Please design the silver badge on the brow of a toy astronaut's helmet. It is decoration only, but it must sit straight and stay on when the 20.5 g toy hits a wall.

Datum: the helmet's centre. The helmet is an ellipsoid, 24 mm in half width and 23 mm in the other two half axes, with a 0.85 mm wall. The badge centres on the middle line, 54° above the horizontal. There the wall has a hole 2.5 mm wide and 1.5 mm high as seen from the front, drawn straight from front to back. The visor's rim ends at 38° on the middle line, and the lamp windows on either side of that line begin at 81°; stay between them. Quantity: 200,000 a year.

A winged badge, 13.8 mm wide and 11.9 mm high, fits between rim and lamps. It is ABS, injection moulded and then vacuum metallised, with the glued face left bare so that the glue grips plastic.

Its underside copies the helmet with a 0.03 mm bond line. The two wings are separate curved facets that meet in a ridge. The badge is about 1.1 mm thick at the ridge and 0.9 mm at the side tips, so the silver catches light differently on each side. A small raised diamond marks the foot. Its lower point shows 0.5 mm inside the badge's edge. The point's root, sunk in the badge, stops 0.12 mm inside that edge; if it were 0.2 mm longer, it would overhang that edge by 0.08 mm, which is an undercut in the mould.

One flat peg, 2.4 × 1.2 mm, enters the hole. Being rectangular, it keeps the badge roughly upright, but not straight: its play in the hole lets the badge turn about 4° each way, or 0.5 mm at the side tips. A nest that sits on the visor's rim must therefore hold the side tips level within 0.1 mm until the glue has set. The peg reaches 1.15 mm below the outer surface, just through the wall.

The model, in CadQuery:

```python
"""Crest. About the helmet's centre, with z through the crest's middle."""

import cadquery as cq

LEFT, RIGHT = -1, 1  # as seen facing the visor
SIDES = (LEFT, RIGHT)
WALL = 0.85
SEAT_GAP = 0.03  # bond line under the visor and the trim
HELMET_R, HELMET_HALF_W = 23, 24
CREST_T = 0.9
CREST_CHIN, CREST_CHEEK, CREST_SIDE_TIP = (0, -4.9), (4.9, -2.6), (6.9, 2.2)
CREST_NOTCH, CREST_TOP_TIP, CREST_DIP = (4.9, 1.3), (3.7, 7), (0, 0.9)
CREST_PEG = (2.4, 1.2)


def helmet(inset=0):
    """A ball, a little wider than high."""
    ball = cq.Workplane("YZ").sphere(HELMET_R - inset)
    widen = (HELMET_HALF_W - inset) / (HELMET_R - inset)
    matrix = cq.Matrix([[widen, 0, 0, 0], [0, 1, 0, 0], [0, 0, 1, 0]])
    return cq.Workplane(obj=ball.val().transformGeometry(matrix))


crest = (
    cq.Workplane("XY", origin=(0, 0, HELMET_R - 4))
    .moveTo(*CREST_CHIN)
    .threePointArc(CREST_CHEEK, CREST_SIDE_TIP)
    .lineTo(*CREST_NOTCH)
    .sagittaArc(CREST_TOP_TIP, -0.4)
    .sagittaArc(CREST_DIP, -0.4)
    .mirrorY()
    .extrude(8)
)
# each wing is a facet that rises to the ridge in the middle
for side in SIDES:
    crest = crest.intersect(helmet(-CREST_T - 0.25).translate((-side * 0.7, 0, 0)))

# the diamond at its foot; its lower point stays inside the edge, or it would be an undercut
diamond = (
    cq.Workplane("XY", origin=(0, 0, HELMET_R + CREST_T - 0.2))
    .polyline([(0, -1.5), (1.5, -0.3), (0, 2), (-1.5, -0.3)])
    .close()
    .workplane(offset=1)
    .polyline([(0, -0.4), (0.25, -0.2), (0, 0.2), (-0.25, -0.2)])
    .close()
    .loft()
    .rotate((0, 0, 0), (1, 0, 0), 8)
)
peg = cq.Workplane("XY", origin=(0, 0, HELMET_R - WALL - 0.3)).box(
    *CREST_PEG, WALL + 0.7, centered=(True, True, False)
)
crest = crest.union(diamond).cut(helmet(-SEAT_GAP)).union(peg)

result = crest
```
